- Datum: the hip axis at the wearer's middle. X is forward, Y left, Z up.
- The piece links the back of a load-carrying exoskeleton to its left hip, together with a second tube about 80 mm lower.
- Inner end: clamped in a 25 mm bore parallel to Y, at X −227, Z 195. The clamp's block ends at Y 68, and the tube may start from Y 20.
- A 6 mm dowel crosses that bore at Y 46, sloping 4° down toward the front.
- Outer end: stands on a level steel flat at Z 37, 25 mm wide about Y 225, from X −120 to −215. The second tube's foot takes X −176 to −206.
- Load: on each step with a 60 kg payload, 703 N pushes up at the hip (X 0, Y 225), shared by both tubes. Expect over half a million steps.
- Indoors, dusty.
- 40 a year.

The load repeats at every step, and the foot must join a steel flat, so this is weldable S355 tube whose welded end decides the wall. At 25 mm outside, a 4 mm wall has a section modulus of 1,206 mm³ against 770 for 2 mm. If this tube carried the whole load, 703 × 0.143 = 101 N m would bend its foot: 83 MPa, against 131 with the thinner wall. Shared with the second tube, it is 68 MPa. A weld right through the wall bears roughly 80 MPa for half a million steps, so 4 mm is enough and 2 mm is not; the margin is small, and the weld's toes must be ground smooth.

At the block's edge the load also twists the tube, because the hip lies 227 mm further forward. Alone, it would take 703 × 0.157 = 110 N m of bending and 703 × 0.227 = 160 N m of twist. That is 91 MPa and 66 MPa of shear, or about 146 together. Plain tube, away from the weld, bears roughly 200 for half a million steps.

One bend of 90 mm radius turns the tube from the clamp's line toward the hip. The leg then runs forward at 28° from plumb and meets the flat about 143 mm behind the hip axis, clear of the other foot.

It is bent with spare length and then mitred level. The mitre is 28 mm long and 25 wide, so the whole joint lies on the flat. But the flat is no wider than the tube, which leaves no ledge for a fillet at the sides, and on a plain end the weld would have to melt through all 4 mm of the wall. So the end is bevelled all round to open at about 45° to the flat, and only a 1 mm land at the bore is left to melt through. The bevel reaches 2.3 mm up the tube's front and 7.5 mm up its rear, which leans over the flat. A 6.1 mm hole through both walls takes the dowel, which keeps the tube from turning or sliding in its clamp.

CAD program (build123d, mm):

```python
"""Upper left tube."""

import math
from build123d import *

LEFT = 1
X = Vector(1, 0, 0)
Y = Vector(0, 1, 0)
DOWN = (Align.CENTER, Align.CENTER, Align.MAX)
CUT = Mode.SUBTRACT
BACK_LEAN = 4
HIP_Y = 225
KNEE_SETBACK = 12
TUBE_W = 50
BEAM_TOP = KNEE_SETBACK + TUBE_W / 2
PELVIS_D, PELVIS_RAKE, PELVIS_X, PELVIS_START = 25, 28, -240, 20
PELVIS_TUBES = {"Upper": (179, 90), "Lower": (99, 66)}  # height on the block, bend radius
PELVIS_WALL, TUBE_PIN_HOLE = {"Upper": 4, "Lower": 2}, 6.1  # a step with 60 kg gives 68 MPa at the upper tube's foot
TUBE_CAP_Y = 46
WELD_LAND, BEVEL_H = 1, 11  # the land is left at the bore; the bevel's cutter starts that far below the flat


def on(way, *points):
    """Places on a face whose outward normal is way."""
    return [Plane(Vector(p), z_dir=way).location for p in points]


def drill(places, d, depth, lead=0):
    with Locations(*places):
        Cylinder(d / 2, depth, align=DOWN, mode=CUT)
        if lead:
            Cone(d / 2, d / 2 + lead, lead, align=DOWN, mode=CUT)


def follow(legs, thickness=0):
    """The place reached along a strip that starts along X on z = 0 and bends toward +Z."""
    at = Location()
    for leg in legs:
        if isinstance(leg, tuple):
            centre = leg[0] + thickness if leg[1] > 0 else -leg[0]
            at = at * Pos(0, 0, centre) * Rot(0, -leg[1], 0) * Pos(0, 0, -centre)
        else:
            at = at * Pos(leg, 0, 0)
    return at


def trace(legs, thickness=0, rise=0):
    """The lines and arcs of a strip, rise above its underside."""
    edges = []
    for k, leg in enumerate(legs):
        bend = isinstance(leg, tuple)
        stations = [legs[:k], legs[:k] + [(leg[0], leg[1] / 2)], legs[:k + 1]] if bend else [legs[:k], legs[:k + 1]]
        points = [(follow(s, thickness) * Pos(0, 0, rise)).position for s in stations]
        edges.append(Edge.make_three_point_arc(*points) if bend else Edge.make_line(*points))
    return edges


def pipe(path, d, bore):
    with BuildPart() as piece:
        with BuildSketch(Plane(path[0] @ 0, z_dir=path[0] % 0)):
            Circle(d / 2)
            Circle(bore / 2, mode=CUT)
        sweep(path=Wire(path))
    return piece.part


def pelvis_path(level):
    """The bending plane and legs of a left pelvis tube, with stock for its mitre."""
    height, radius = PELVIS_TUBES[level]
    start = (Rot(0, BACK_LEAN, 0) * Pos(PELVIS_X, PELVIS_START, height)).position
    rake = math.radians(PELVIS_RAKE)
    drop = (start.Z - BEAM_TOP) / math.cos(rake)
    return Plane(start, x_dir=Y, z_dir=(math.sin(rake), 0, -math.cos(rake))), [HIP_Y - PELVIS_START - radius, (radius, 90), round(drop - radius + 8)]


def tube_pin_hole(level, side=LEFT):
    return Rot(0, BACK_LEAN, 0) * on(X, (PELVIS_X + PELVIS_D / 2, side * TUBE_CAP_Y, PELVIS_TUBES[level][0]))[0]


def weld_bevel(level):
    """What is cut away round a tube's mitred end, so that it opens at 45 degrees to the flat."""
    start, rake = pelvis_path(level)[0].origin, math.radians(PELVIS_RAKE)
    x, low = start.X + (start.Z - BEAM_TOP) * math.tan(rake), BEAM_TOP - WELD_LAND
    inner = PELVIS_D / 2 - PELVIS_WALL[level]
    with BuildPart() as bevel:
        with Locations((x, HIP_Y, low + BEVEL_H)):
            Cylinder(PELVIS_D, BEVEL_H, align=DOWN)
        for rise in (0, BEVEL_H):
            with BuildSketch(Plane((x, HIP_Y, low + rise))):
                Ellipse(inner / math.cos(rake) + rise, inner + rise)
        loft(mode=CUT)
    return bevel.part


level = "Upper"

plane, legs = pelvis_path(level)
with BuildPart() as tube:
    add(pipe([plane * edge for edge in trace(legs)], PELVIS_D, PELVIS_D - 2 * PELVIS_WALL[level]))
    split(bisect_by=Plane.XY.offset(BEAM_TOP))
    add(weld_bevel(level), mode=CUT)
    drill([tube_pin_hole(level)], TUBE_PIN_HOLE, PELVIS_D)

result = tube.part
```
